- Job: the base of a bracket that holds a cantilever arm on a moving carriage.
- Datum: x along travel from the carriage's middle, y across, z from its top face.
- Carriage: two ears, y 51 to 63 on each side, 100 mm long; M6 threads 62 x 114 mm, 12 mm deep; 5 mm dowels at x 0, y ±57. A fixed cover runs between the ears, 2.5 mm below z 0.
- Upright: 12 mm plate, x -5 to 7, with M6 threads below at x 1, y ±39, and a hole and a slot for 5 mm dowels at x 1, y ±29. It must stand square to the travel.
- Two ribs: 12 mm plates at y ±39, M6 threads below at x 19 and 38.
- The arm's unmachined wall passes at z 12.5, at x below -5, across the upright from the ribs.
- Loads: 56 N·m roll; up to 420 N·m about the vertical in a hard stop.
- 300 a year, indoors.

The arm's wall leaves 12.5 mm, so the foot is a 12 mm plate of 6061-T6, milled and anodised, with 0.5 mm to spare. Every M6 head has to disappear: the wall passes above and the cover below. All counterbores are 6.5 mm deep for 6 mm heads and leave 5.5 mm of plate to clamp.

It is 130 mm wide, a little more than the ears, because a counterbore at y 57 reaches y 62.5 and needs metal outside it.

Against the slewing, six screws come up from below in two rows 78 mm apart, spread from x 1 to x 38, and grip the ribs as well as the upright. Dowels only locate. The carriage's pair enters a reamed hole and a slot; two more reamed holes, 58 mm apart, hold the pins that square the upright.

The part in CadQuery (millimetres):

```python
"""Saddle foot."""

import cadquery as cq

X_LENGTH = 830
X_AT = 560
Y_BACK = 265  # Y's mounting face, from the near end of X
CLEARANCE = {3: 3.4, 4: 4.5, 5: 5.5, 6: 6.6}
COUNTERBORE = {3: 6.5, 4: 8, 5: 9.5, 6: 11}
DOWEL_LENGTH = 12
DOWEL_SLOT = 1  # the second dowel of a pair enters a slot, H7 across and so much longer than wide

# X and Y
CARRIAGE = 100
EAR_IN, EAR_OUT = 51, 63
EAR_PITCH = 62
EAR_Y = (EAR_IN + EAR_OUT) / 2

# Saddle
T = 12
FOOT_WIDTH = 130
RIB_Y = 39
DOWEL_Y = 29
UPRIGHT_X = Y_BACK - (X_LENGTH - X_AT)
RIB_X = UPRIGHT_X + T
RIB_SCREW_X = (12, 31)  # two screws under each rib keep the arm from slewing when X stops

SCREW = 6
SINK = 6.5
DOWEL = 5
PILOT = DOWEL - 0.2
RUNOUT = 1
SEAT = DOWEL_LENGTH / 2 + 1
UPRIGHT_SEAT = DOWEL_LENGTH / 2

UPRIGHT_FEET = [(UPRIGHT_X + T / 2, y) for y in (-RIB_Y, RIB_Y)]
RIB_FEET = [(RIB_X + x, y) for y in (-RIB_Y, RIB_Y) for x in RIB_SCREW_X]

foot = (
    cq.Workplane("XY")
    .box(CARRIAGE, FOOT_WIDTH, T, centered=(True, True, False))
    .edges("|Z")
    .fillet(2)
)

# Ear screws and upright dowels, from above
foot = (
    foot.faces(">Z")
    .workplane(origin=(0, 0, T))
    .rarray(EAR_PITCH, 2 * EAR_Y, 2, 2)
    .cboreHole(CLEARANCE[SCREW], COUNTERBORE[SCREW], SINK)
    .pushPoints([(UPRIGHT_X + T / 2, y) for y in (-DOWEL_Y, DOWEL_Y)])
    .cboreHole(PILOT, DOWEL, UPRIGHT_SEAT, UPRIGHT_SEAT + RUNOUT)
)

# Screws into the upright and the ribs, from below
foot = (
    foot.faces("<Z")
    .workplane(origin=(0, 0, 0))
    .pushPoints(UPRIGHT_FEET + RIB_FEET)
    .cboreHole(CLEARANCE[SCREW], COUNTERBORE[SCREW], SINK)
)

# Seats for two dowels of another piece: a reamed hole locates, and a slot that points at it clocks,
# so their distance is free.
foot = (
    foot.copyWorkplane(cq.Workplane("XY"))
    .pushPoints([(0, -EAR_Y), (0, EAR_Y)])
    .circle(PILOT / 2)
    .cutBlind(SEAT + RUNOUT)
    .pushPoints([(0, -EAR_Y)])
    .circle(DOWEL / 2)
    .cutBlind(SEAT)
    .pushPoints([(0, EAR_Y)])
    .slot2D(DOWEL + DOWEL_SLOT, DOWEL, 90)
    .cutBlind(SEAT)
)

result = foot
```
